A fixed turret stands where this servo gear wants to be, and the gear must run round and above it. Heights are in mm from the gear's underside when it stands midway in its end float, 0.1 from either stop.

The turret has a radius of 3.85, is cut flat 1.55 from its centre on the neighbours' side to clear the wheel below, and ends at 3.8. A hardened 1.5 mm pin rises from it to a fixed boss at 11.7. A parallel axis 9.45 away carries both neighbours. The driver has 11 teeth, module 0.3, 25°, shift +0.25, from −0.6 to 2.2, above a wheel of 7.65 radius whose top is at −0.6. The driven wheel has 32 teeth, module 0.45, 25°, shift −0.2, from 8.7 to 11.6. Between them, from 2.3 to 8.7, that axis carries a pinion of 3.41 radius.

Ratios are 52 : 11 in and 3.2 : 1 out. Stall puts 10 N on the input teeth and 31 N on the output teeth. It turns at 606 rpm, greased, up to 65 °C. Quantity: 300,000 a year.

A hat shape follows from the turret: a 52-tooth wheel as the brim, 1.7 mm thick, and a 10-tooth pinion on the crown from 8.1 to 11.6 mm. The crown's radius is 5.3 mm, and the neighbouring pinion leaves 9.45 − 3.41 = 6.04. Inside, the mouth's 4.2 mm radius clears the turret by 0.35 mm.

The two meshes pull at heights some 9 mm apart and would tilt a gear held only in its crown. A hub therefore reaches down inside the hat to 0.1 mm above the turret. It gives 7.5 mm of plain bore, 1.55 mm across, and its end is the lower thrust face.

Acetal suits the greased pin, and injection moulding forms both tooth rings. The plug that forms the hollow draws back before the mould parts. Three gates lie in wells 0.3 mm deep under the wheel, so their pips stay clear of the wheel below.

The part in build123d (millimetres):

```python
"""Second gear. Hat-shaped second gear, which covers the turret; a long hub inside keeps it from cocking"""

from math import atan, cos, hypot, pi, radians, sin, sqrt, tan
from build123d import *

DRAFT = 0.5
LEAD_IN = 0.3
FLOOR_R = 0.25
BORE_PLAY = 0.05
PLAY = 0.1
END_PLAY = 0.1
FACE_GAP = 0.6
STAGES = [(0.25, 20, 10, 60, 0.4, 0.2), (0.3, 25, 11, 52, 0.25, 0.2), (0.45, 25, 10, 32, 0.2, 0.1), (0.55, 25, 10, 30, 0.2, 0.1)]
FLANK_DEPTH, PINION_THINNING = 1.8, 0.03  # in modules, as shift and backlash are; the wheel gives the rest of the backlash
ROOT_RELIEFS = [0.2, 0.06, 0.06, 0.06]  # each pinion's roots are sunk by this, in modules, so that the wheel's tips sweep clear of them, warm too
LEAST_ROLL = 0.08  # a pinion's flank begins this far along its involute, in radians, just under the first contact
GEAR1_FACE, GEAR2_FACE, GEAR3_FACE, OUTPUT_FACE = 1, 1.7, 2.9, 5.8
GEAR1_Z = 23
GEAR2_Z = GEAR1_Z + GEAR1_FACE + FACE_GAP
GEAR3_Z = OUTPUT_Z = GEAR2_Z + GEAR2_FACE + FACE_GAP
GEARS_TOP = OUTPUT_Z + OUTPUT_FACE + FACE_GAP + GEAR3_FACE
HAT_R, HAT_H, HAT_WALL, HAT_EDGE_R, HAT_HUB_R = 5.3, OUTPUT_Z + OUTPUT_FACE - GEAR2_Z, 1.2, 0.5, 1.7
GATE_RING_R, GATE_WELL_R, GATE_WELL_DEPTH = 5.8, 0.7, 0.3  # three wells in gear 2's underside
PIN_D = 1.5
PIN_CHAMFER = 0.2
GEAR_BORE = PIN_D + BORE_PLAY
TURRET_TOP = 28.4
ON_BASE = (Align.CENTER, Align.CENTER, Align.MIN)


def level(z):
    return Plane.XY.offset(z)


def lean(height, angle=DRAFT):
    """How far a drafted wall leans over its height."""
    return height * tan(radians(angle))


def hollow(outline, depth, draft, floor_r=FLOOR_R):
    """The tool for a drafted hollow with a rounded floor; a negative depth runs down."""
    with BuildPart() as tool:
        extrude(outline, amount=depth, taper=draft)
        fillet(tool.edges().group_by(Axis.Z)[-1 if depth > 0 else 0], floor_r)
    return tool.part


def polar(radius, angle):
    return radius * cos(angle), radius * sin(angle)


def involute_gear(module, pressure_angle, teeth, shift, thinning, first_tooth, relief=0.0):
    """A spur gear's outline; each root is one full round, tangent to both flanks. One tooth points along first_tooth (degrees)."""
    alpha, pitch = radians(pressure_angle), 2 * pi / teeth
    base, tip = module * teeth / 2 * cos(alpha), module * (teeth / 2 + 1 + shift)
    at_base = (pi / 2 + 2 * shift * tan(alpha) - thinning) / teeth + tan(alpha) - alpha
    first, last = (sqrt(max((r / base) ** 2 - 1, LEAST_ROLL ** 2)) for r in (tip - FLANK_DEPTH * module, tip))
    rolls = [sqrt(first ** 2 + (last ** 2 - first ** 2) * share) for share in (0, 0.08, 0.25, 0.6, 1)]
    flank = [(base * hypot(1, roll), at_base - roll + atan(roll)) for roll in rolls]
    foot = flank[0][0] - relief * module
    flank[0] = (foot, flank[0][1] + first * relief * module / foot)
    gap = pitch / 2 - flank[0][1]
    root = foot * (cos(gap) - sin(gap) * tan((pi / 2 - gap - atan(first)) / 2))
    with BuildSketch() as outline:
        with BuildLine():
            for k in range(teeth):
                middle = radians(first_tooth) + k * pitch
                rising = [polar(r, middle - half) for r, half in flank]
                falling = [polar(r, middle + half) for r, half in reversed(flank)]
                Spline(*rising)
                Line(rising[-1], falling[0])
                Spline(*falling)
                ThreePointArc(falling[-1], polar(root, middle + pitch / 2), polar(foot, middle + pitch / 2 + gap))
        make_face()
    return outline.sketch


def pinion_of(stage):
    """A tooth points along +X, and with an even count one points along -X too."""
    module, pressure_angle, teeth, _, shift, _ = STAGES[stage]
    return involute_gear(module, pressure_angle, teeth, shift, PINION_THINNING, 0, ROOT_RELIEFS[stage])


def wheel_of(stage):
    """A gap lies on the X axis at both sides."""
    module, pressure_angle, _, teeth, shift, backlash = STAGES[stage]
    return involute_gear(module, pressure_angle, teeth, -shift, backlash - PINION_THINNING, 180 / teeth)


def seat(diameter, depth, lead_in=LEAD_IN, draft=0.0):
    """The tool for a round seat with a lead-in; its mouth is at z = 0 and it runs along +Z."""
    r = diameter / 2
    with BuildPart() as tool:
        with BuildSketch(Plane.XZ):
            Polygon((0, 0), (r + lead_in, 0), (r, lead_in), (r - lean(depth - lead_in, draft), depth), (0, depth), align=None)
        revolve(axis=Axis.Z)
    return tool.part


height, inside, hub_end = GEARS_TOP - GEAR2_Z, HAT_H - HAT_WALL, TURRET_TOP + END_PLAY - GEAR2_Z
with BuildPart() as gear:
    extrude(wheel_of(1), amount=GEAR2_FACE)
    with BuildSketch(level(GEAR2_FACE)):
        Circle(HAT_R)
    extrude(amount=HAT_H - GEAR2_FACE, taper=2 * DRAFT)
    fillet(gear.edges().group_by(Axis.Z)[-1], HAT_EDGE_R)
    extrude(level(HAT_H) * pinion_of(2), amount=height - HAT_H)
    with BuildSketch(mode=Mode.PRIVATE) as mouth:
        Circle(HAT_R - HAT_WALL + PLAY)
    add(hollow(mouth.sketch, inside, 2 * DRAFT), mode=Mode.SUBTRACT)
    # The hub, whose end runs on the turret, and the bore
    with Locations((0, 0, hub_end)):
        Cone(HAT_HUB_R, HAT_HUB_R + lean(inside - hub_end, 2 * DRAFT), inside - hub_end, align=ON_BASE)
        add(seat(GEAR_BORE, height - hub_end, PIN_CHAMFER), mode=Mode.SUBTRACT)
    # Wells that keep the gates' pips clear of gear 1
    with PolarLocations(GATE_RING_R, 3):
        Cylinder(GATE_WELL_R, GATE_WELL_DEPTH, align=ON_BASE, mode=Mode.SUBTRACT)

result = gear.part
```
